- Half of a toy robot's right forearm, on the side toward the body. With the outer half it forms the elbow hinge and holds the claw.
- Datum: the elbow's axis, and the joint plane with the outer half. The forearm points forward.
- Outer half: screw posts on the elbow's axis, ending 1 mm beyond the plane, and at 34 mm forward and 4 mm down, ending 4 mm beyond. Both take 2.6 mm screws. The first also carries a friction ring, 6 x 1.5 mm, from 1 to 3 mm beyond the plane, which this half's boss keeps in place. Along the seam, from 14 to 51 mm forward, a lip stands 1 mm into this half, 0.8 mm under the skin.
- Upper arm: a round knuckle, 22.6 mm across with an 8.4 mm hole, on a 19.6 mm tube. The tube points backward, and swings from 5 degrees below to 55 degrees above the forearm's line.
- Claw: a 28.3 mm stem with a flange 29.8 mm across, from 52.9 to 54.5 mm forward. A 0.5 mm fillet joins the flange's front to the stem.
- The claw must stay in under a 90 N pull, and bear 67 N sideways at 70.5 mm.
- 100,000 a year.

The two halves close round knuckle and claw, so neither needs a fastener of its own. This half is an ABS shell of 1.5 mm that opens along the elbow's axis. The elbow's hollow and rebate end at 23 mm forward, to keep that wall at the step behind the cuff, 24.5 mm forward. If they followed the skin up to the step, 0.7 mm would be left there, and only 0.13 mm beside the seam, where the rebate runs, which wouldn't fill. The outer half's designer is asked to end the elbow's part of the lip at 22.9 mm, or the halves won't close, and the elbow's hollow at 23 mm, as here.

A boss of 8.05 mm enters the knuckle's hole and is the hinge's pivot on this side. It is hollow, and one screw sits inside it, so the pivot is clamped to the outer half's post right where 67 N at 70.5 mm, or 4.7 N m, tries to spread the halves. The second screw sits in a well in the cuff. Both heads are on the side toward the body, out of sight.

The cuff narrows to 28.6 mm at its mouth and so overlaps the claw's flange by 0.6 mm. Half of a 90 N pull shears this lip, 1 mm thick at its root, over π x 15 x 1 = 47 mm², at 1 MPa. The fillet in front of the flange meets the mouth's edge first, at about 45 degrees, and so also spreads the halves with 2/π x 45 = 29 N. That puts 29 x 55/34 = 47 N on the cuff's screw, which is little for a 2.6 mm thread. A rib behind the flange keeps the claw from being pushed in.

At the back, the opening for the upper arm's tube leaves 0.25 mm on each side. The elbow guard and the boss on the cuff are raised about 1 mm for looks.

The model, in CadQuery:

```python
"""Right forearm inner."""

import math
import cadquery as cq

WALL = 1.5
THIN = 1.2  # ribs and small hidden walls
LAP, REBATE = 1, 0.7  # lapped seams: the lip's height, and how far under the skin the rebate begins
PLAY = 0.2
DRAFT = 0.7  # on posts, ribs and hidden walls
SCREW = dict(clear=2.9, well=5.8)  # 2.6 mm tapping screws, in the shells
TUBE_R = 9.8
FOREARM_DROOP, ELBOW_SWING = 35, 60
ELBOW_ROWS = [(-13.4, 4.5, 3.5), (-11, 9.5, 8), (-6, 13.8, 12.2), (0, 16, 13.9), (8, 17.5, 15.7), (16, 18.2, 17.4), (21.5, 18.1, 18.1), (24.5, 17.3, 17.3)]
CUFF = [(16.3, 20), (16.7, 29.4), (17.3, 30.2), (17.6, 40, "arc"), (16.9, 54.5), (16, 56.5)]  # radius, distance from the elbow
CUFF_END, CUFF_BORE = 56.5, 14.3
GUARD, GUARD_AT, GUARD_HIGH = (17.5, 9.5), (3, 1.5), 1.1
CAPSULE, CAPSULE_AT, CAPSULE_SLOT = (9, 4), (38, -4), (6.5, 1.3)
FOREARM_SCREW = (34, -4)
PIVOT_R = 4.05
FAR = 400


def sin(degrees):
    return math.sin(math.radians(degrees))


def cos(degrees):
    return math.cos(math.radians(degrees))


def tan(degrees):
    return math.tan(math.radians(degrees))


def level(axis, at):
    """The workplane across that axis: it is drawn in (y, z) or (x, z)."""
    return cq.Workplane("YZ", origin=(at, 0, 0)) if axis == "x" else cq.Workplane("XZ", origin=(0, at, 0))


def both(half):
    """An outline from its right half."""
    return [*half, *((-p[0], *p[1:]) for p in reversed(half))]


def shrunk(points, inset):
    """The points of a closed outline, moved in by inset."""
    spots = [cq.Vector(p[0], p[1]) for p in points]
    turn = math.copysign(1, sum(a.cross(b).z for a, b in zip(spots, spots[1:] + spots[:1])))
    out = []
    for k, (p, spot) in enumerate(zip(points, spots)):
        a, b = (spot - spots[k - 1]).normalized(), (spots[(k + 1) % len(spots)] - spot).normalized()
        step = turn * inset / (1 + a.dot(b))
        out.append((spot.x - (a.y + b.y) * step, spot.y + (a.x + b.x) * step, *p[2:]))
    return out


def outline(plane, points):
    """A closed wire on a workplane. A point is (u, v), or (u, v, "arc") in the middle of an arc."""
    wire = plane.moveTo(*points[0][:2])
    rest = iter([*points[1:], points[0]])
    for p in rest:
        wire = wire.threePointArc(p[:2], next(rest)[:2]) if len(p) > 2 else wire.lineTo(*p[:2])
    return wire.close()


def oval(plane, a, b, at=(0, 0)):
    """An ellipse of half axes a and b, as a closed curve."""
    turns = [108 + 18 * k for k in range(20)]
    points = [(at[0] + a * cos(t), at[1] + b * sin(t)) for t in turns]
    return plane.spline(points, periodic=True, parameters=list(range(21)), makeWire=True)


def loft(sections, ruled):
    return cq.Workplane(obj=cq.Solid.makeLoft([section.val() for section in sections], ruled))


def prism(axis, points, start, end, draft, true_at):
    """An outline drawn along an axis. It narrows by draft from start to end, and has its own size at true_at."""
    return loft([outline(level(axis, h), shrunk(points, tan(draft) * (h - true_at))) for h in (start, end)], True)


def oval_prism(axis, at, half_axes, start, end, draft, inset):
    insets = (inset, inset + tan(draft) * abs(end - start))
    return loft([oval(level(axis, h), half_axes[0] - d, half_axes[1] - d, at) for h, d in zip((start, end), insets)], True)


def hoop(axis, points, at=(0, 0)):
    """A closed profile of (radius, place along the axis), turned about that axis."""
    if axis == "x":
        origin, way, radial = (0, *at), cq.Vector(1, 0, 0), cq.Vector(0, -sin(101), cos(101))
    else:
        origin, way, radial = (at[0], 0, at[1]), cq.Vector(0, 1, 0), cq.Vector(sin(101), 0, cos(101))
    plane = cq.Plane(origin=origin, xDir=radial, normal=radial.cross(way))
    return outline(cq.Workplane(plane), points).revolve(360, (0, 0, 0), (0, 1, 0))


def turned(axis, points, at=(0, 0)):
    """An open profile, closed to the axis and turned about it."""
    return hoop(axis, [(0, points[0][1]), *points, (0, points[-1][1])], at)


def rod(axis, at, d, start, end, draft=0.0):
    """A round bar of diameter d at start, which narrows by draft toward end."""
    return turned(axis, [(d / 2, start), (d / 2 - tan(draft) * abs(end - start), end)], at)


def slab(axis, start, end):
    return level(axis, start).rect(2 * FAR, 2 * FAR).extrude(end - start if axis == "x" else start - end)


def even(rows, count):
    """Rows at even steps, on curves that pass through the given ones and never overshoot them."""
    steps = [math.hypot(b[0] - a[0], max(abs(b[1] - a[1]), abs(b[2] - a[2]))) for a, b in zip(rows, rows[1:])]
    rates = [[(v - u) / h for u, v in zip(a, b)] for a, b, h in zip(rows, rows[1:], steps)]
    slopes = [rates[0], *([2 * p * q / (p + q) if p * q > 0 else 0 for p, q in zip(a, b)] for a, b in zip(rates, rates[1:])), rates[-1]]
    run, out = [sum(steps[:k]) for k in range(len(steps) + 1)], []
    for i in range(count):
        s = i * run[-1] / (count - 1)
        k = min(sum(s > r for r in run[1:]), len(steps) - 1)
        t, h = (s - run[k]) / steps[k], steps[k]
        out.append([(1 + 2 * t) * (1 - t) ** 2 * a + t * (1 - t) ** 2 * h * p + t * t * (3 - 2 * t) * b + t * t * (t - 1) * h * q
                    for a, b, p, q in zip(rows[k], rows[k + 1], slopes[k], slopes[k + 1])])
    return out


def sunk(rows, inset):
    """The rows of the surface that lies inset under that of rows."""
    out = []
    for k, (h, a, b) in enumerate(rows):
        low, high = rows[max(k - 1, 0)], rows[min(k + 1, len(rows) - 1)]
        slopes = [(high[i] - low[i]) / (high[0] - low[0]) for i in (1, 2)]
        lift = inset * sum(slopes) / 2 / math.hypot(1, sum(slopes) / 2)
        out.append((h + lift, *(size + s * lift - inset * math.hypot(1, s) for size, s in zip((a, b), slopes))))
    return out


def well(axis, at, tip, mouth):
    """The tube that sinks a screw's head."""
    return rod(axis, at, SCREW["well"] + 2 * THIN, tip, mouth, -DRAFT)


def well_hole(axis, at, tip, mouth):
    """The room for a screw and its driver: the head bears one wall short of the well's tip."""
    seat, r = tip + WALL, SCREW["well"] / 2
    return turned(axis, [(SCREW["clear"] / 2, tip - 1), (SCREW["clear"] / 2, seat), (r, seat), (r + tan(DRAFT) * (mouth - seat), mouth)], at)


def stadium(u, v, half_long, r):
    points = [(r - half_long, -r), (half_long - r, -r), (half_long, 0, "arc"), (half_long - r, r), (r - half_long, r), (-half_long, 0, "arc")]
    return [(p[0] + u, p[1] + v, *p[2:]) for p in points]


def elbow(inset):
    return loft([oval(level("y", -h), a, b) for h, a, b in sunk(even(ELBOW_ROWS, 11), inset)], False)


def cuff(inset):
    points = [(r, -s, *more) for r, s, *more in CUFF]
    return turned("y", shrunk(both(points), inset)[:len(points)])


def forearm_form(inset):
    """Under the skin, the elbow's part ends one wall short of the step behind the cuff."""
    back = elbow(inset)
    if inset:
        back = back.cut(slab("y", WALL - ELBOW_ROWS[-1][0], -FAR))
    return back.union(cuff(inset))


def elbow_slot():
    """The opening in which the upper arm's tube swings."""
    middle, half, wide = 90 - FOREARM_DROOP - ELBOW_SWING / 2, ELBOW_SWING / 2, TUBE_R + 0.25
    points = [(u, s * ((TUBE_R + 0.05) / cos(half) + u * tan(half))) for u, s in ((-0.5, 1), (-0.5, -1), (26, -1), (26, 1))]
    plane = cq.Plane(origin=(-wide, 0, 0), xDir=(0, cos(middle), sin(middle)), normal=(1, 0, 0))
    return (
        cq.Workplane(plane)
        .polyline(points)
        .close()
        .extrude(2 * wide)
        .edges()
        .filter(lambda e: abs(e.Length() - 26.5 / cos(half)) < 0.01)
        .fillet(9)
    )


def half_shell():
    """The hollow half toward +x, with a rebate along the seam."""
    seam = slab("x", -1, LAP + PLAY).intersect(slab("y", -14, 5.5 - CUFF_END))
    return (
        forearm_form(0)
        .cut(slab("x", 0, -FAR))
        .cut(forearm_form(REBATE).intersect(seam))
        .cut(forearm_form(WALL))
    )


def forearm_half():
    """The half toward +x, with its elbow guard and the boss on its cuff."""
    def guard(inset, draft):
        return oval_prism("x", (-GUARD_AT[0], GUARD_AT[1]), GUARD, TUBE_R - 1, 25, draft, inset)

    capsule = prism("x", stadium(-CAPSULE_AT[0], CAPSULE_AT[1], *CAPSULE), 10, 22, 8, true_at=17)
    capsule_slot = prism("x", stadium(-CAPSULE_AT[0], CAPSULE_AT[1], *CAPSULE_SLOT), 10, 22, -2, true_at=17)
    mouth = turned("y", [(CUFF_BORE, 3 - CUFF_END), (CUFF_BORE, 1.2 - CUFF_END), (CUFF_BORE + 1.6, -0.5 - CUFF_END)])
    rib = hoop("y", [(CUFF_BORE - 1.5, 3.8 - CUFF_END), (18, 3.55 - CUFF_END), (18, 5.1 - CUFF_END), (CUFF_BORE - 1.5, 4.8 - CUFF_END)])
    return (
        half_shell()
        .union(elbow(-GUARD_HIGH).intersect(guard(0, 6)).cut(elbow(REBATE / 2)))
        .union(cuff(-0.9).intersect(capsule).cut(cuff(REBATE / 2)))
        .cut(guard(4, -2).cut(elbow(0.5 - GUARD_HIGH)))
        .cut(capsule_slot.cut(cuff(-0.4)))
        .union(rib.intersect(slab("x", 0, FAR)).intersect(cuff(REBATE)))
        .cut(elbow_slot())
        .cut(mouth)
    )


def make_right_forearm_inner():
    at = (-FOREARM_SCREW[0], FOREARM_SCREW[1])
    form = forearm_form(REBATE)
    return (
        forearm_half()
        .union(rod("x", (0, 0), 2 * PIVOT_R - 0.05, -1, 20, -DRAFT).intersect(form))
        .union(well("x", at, -4, 20).intersect(form))
        .cut(well_hole("x", (0, 0), -1, 22))
        .cut(well_hole("x", at, -4, 22))
    )


result = make_right_forearm_inner()
```
